At the top of a robot's lift column a toothed belt runs over an idler, whose fixed 12 mm axle is held at both ends, one support to each end. The axle's middle position is the datum. The column's flat head lies 37 mm below it. Idler and sleeve reach 20.8 mm to each side of the belt's centre, and the axle ends at 34 mm. The support also has to tension the belt: the axle must move 6 mm up and down and stay where it is set. Both belt runs together pull down with up to 3,400 N, half on each support. The place is dry and covered, and 120 supports are needed a year.

Each support takes 1,700 N straight down, so I make it an upright plate with the axle in a slot. It is 12 mm thick, milled from 6061, and its inner face stands 21 mm from the belt's centre, just clear of the sleeve.

The slot is 12.2 mm wide and 24.2 high, which gives the axle its 6 mm each way. An M6 screw passes down through the top and threads into the axle; turning it draws the axle up against the belt, and its head rests on the plate. The bridge above the slot is 11.9 mm high. As a beam over 12.2 mm, weakened by the 6.6 mm hole, it sees about 41 MPa.

The foot is 60 mm wide, with two M6 threads 40 mm apart from below. Above it the sides slope in toward the top, where less metal is needed.

The part in CadQuery (millimetres):

```python
"""Idler cheek. z points up; the axle's middle position lies at x = -45, z = 1802, and the belt's centre at y = 0."""

import math
import cadquery as cq

PITCH = {2.5: 0.45, 3: 0.5, 4: 0.7, 5: 0.8, 6: 1, 8: 1.25, 10: 1.5}
CLEARANCE = {2.5: 2.9, 2.9: 3.4, 3: 3.4, 4: 4.5, 5: 5.5, 6: 6.6, 8: 9, 10: 11}

COLUMN_TOP = 1765
PULLEY_X = -45
IDLER_Z = 1802
CHEEK_Y, CHEEK_T = 21, 12
IDLER_CHEEK_SCREW_M, IDLER_CHEEK_SCREW_LENGTH, IDLER_CHEEK_SCREW_GRIP = 6, 20, 9
AXLE_D = 12
TAKE_UP = 6
CHEEK_TOP = IDLER_Z + 24
TAKE_UP_SCREW_M = 6
TAKE_UP_SCREW_GRIP = CHEEK_TOP - IDLER_Z - AXLE_D / 2

cheek = (
    cq.Workplane("XZ", origin=(0, CHEEK_Y + CHEEK_T, 0))
    .polyline([
        (PULLEY_X - 30, COLUMN_TOP),
        (PULLEY_X + 30, COLUMN_TOP),
        (PULLEY_X + 30, COLUMN_TOP + 20),
        (PULLEY_X + 14, CHEEK_TOP),
        (PULLEY_X - 14, CHEEK_TOP),
        (PULLEY_X - 30, COLUMN_TOP + 20),
    ])
    .close()
    .extrude(CHEEK_T)
    .edges("|Y and (not <Z)")
    .fillet(8)
)

# Axle slot
half = AXLE_D / 2 + 0.1
slot = (
    cq.Workplane("XZ", origin=(PULLEY_X, CHEEK_Y + CHEEK_T, IDLER_Z))
    .rect(2 * half, 2 * (half + TAKE_UP))
    .extrude(CHEEK_T)
    .edges("|Y")
    .fillet(3.5)
)
cheek = cheek.cut(slot)

# Clearance hole for the take-up screw
cheek = (
    cheek.copyWorkplane(cq.Workplane("XY", origin=(PULLEY_X, CHEEK_Y + CHEEK_T / 2, CHEEK_TOP)))
    .circle(CLEARANCE[TAKE_UP_SCREW_M] / 2)
    .cutBlind(-TAKE_UP_SCREW_GRIP)
)

# Threaded holes in the foot: thread, then the deeper core hole
pitch = PITCH[IDLER_CHEEK_SCREW_M]
depth = math.ceil(IDLER_CHEEK_SCREW_LENGTH - IDLER_CHEEK_SCREW_GRIP + max(1.5 * pitch, 1))
core_d = round(IDLER_CHEEK_SCREW_M - pitch + 0.01, 1)
foot = cq.Workplane("XY", origin=(PULLEY_X, CHEEK_Y + CHEEK_T / 2, COLUMN_TOP))
for d, hole_depth in [(IDLER_CHEEK_SCREW_M, depth), (core_d, depth + 2.5 * pitch)]:
    cheek = cheek.cut(foot.pushPoints([(-20, 0), (20, 0)]).circle(d / 2).extrude(hole_depth))

result = cheek
```
